Four rotating brushes scrub under a tracked pool robot. Each has a plastic tube, 63 mm in outside diameter, that carries four equal scrubbing rings side by side over 138 mm; design the ring. The tube's axis is 41.5 mm above the ground when the tracks bear, and the ring must still touch the floor in hollows about 7 mm deep. The housing around the brush leaves a radius of 52 mm. Under water the whole robot weighs only about 3.5 N, and the rings must yield to that so the tracks keep their grip. They turn at 39 rpm in chlorinated water. That makes 480,000 rings a year.

Reach and softness pull against each other here: the ring has to extend beyond the tracks, yet fold under almost no weight. I give it 24 thin fins, moulded out to a 49 mm radius. Stretched over the tube they reach about 49.7 mm, 8.2 mm below the tracks and 2.3 mm clear of the housing.

Each fin stands 15 mm free and tapers from 1 mm to 0.7 mm. In TPE of 45 Shore A, at about 2 MPa, one fin buckles at roughly 0.045 N. With about four fins down on each of 16 rings that is some 3 N, only just below the robot's weight, so it needs a test in water.

The ring is 34.5 mm long, a quarter of the tube. A short ring is easier to push on and to strip from its core than a full-length sleeve. Its bore is 61.6 mm, so it grips the tube by 2 % of stretch, without glue. The fins stop 0.75 mm short of each end, which keeps those of neighbouring rings 1.5 mm apart. The mould parts flush with the fins' ends on one side.

CAD program (CadQuery, mm):

```python
"""Brush sleeve."""

import cadquery as cq

BRUSH_L = 138
BRUSH_R = 49
BRUSH_FINS = 24
BRUSH_RINGS = 4
FIN_GAP = 1.5
FIN_ROOT = 1
FIN_TIP = 0.7
TUBE_D = 63
SLEEVE_WALL = 2.5
SLEEVE_BORE = 61.6


def make_brush_sleeve():
    """One of a brush's four rings, of 45 Shore A; 3 N on the whole robot bends the fins until the tracks bear."""
    root, length = TUBE_D / 2 + SLEEVE_WALL, BRUSH_L / BRUSH_RINGS
    sleeve = cq.Workplane("XY").circle(root).circle(SLEEVE_BORE / 2).extrude(length)
    fin = (
        cq.Workplane("XY", origin=(0, 0, FIN_GAP / 2))
        .polyline([(root - 1, FIN_ROOT / 2), (root - 1, -FIN_ROOT / 2), (BRUSH_R, -FIN_TIP / 2), (BRUSH_R, FIN_TIP / 2)])
        .close()
        .extrude(length - FIN_GAP)
    )
    for k in range(BRUSH_FINS):
        sleeve = sleeve.union(fin.rotate((0, 0, 0), (0, 0, 1), 360 * k / BRUSH_FINS))
    return sleeve


result = make_brush_sleeve()
```
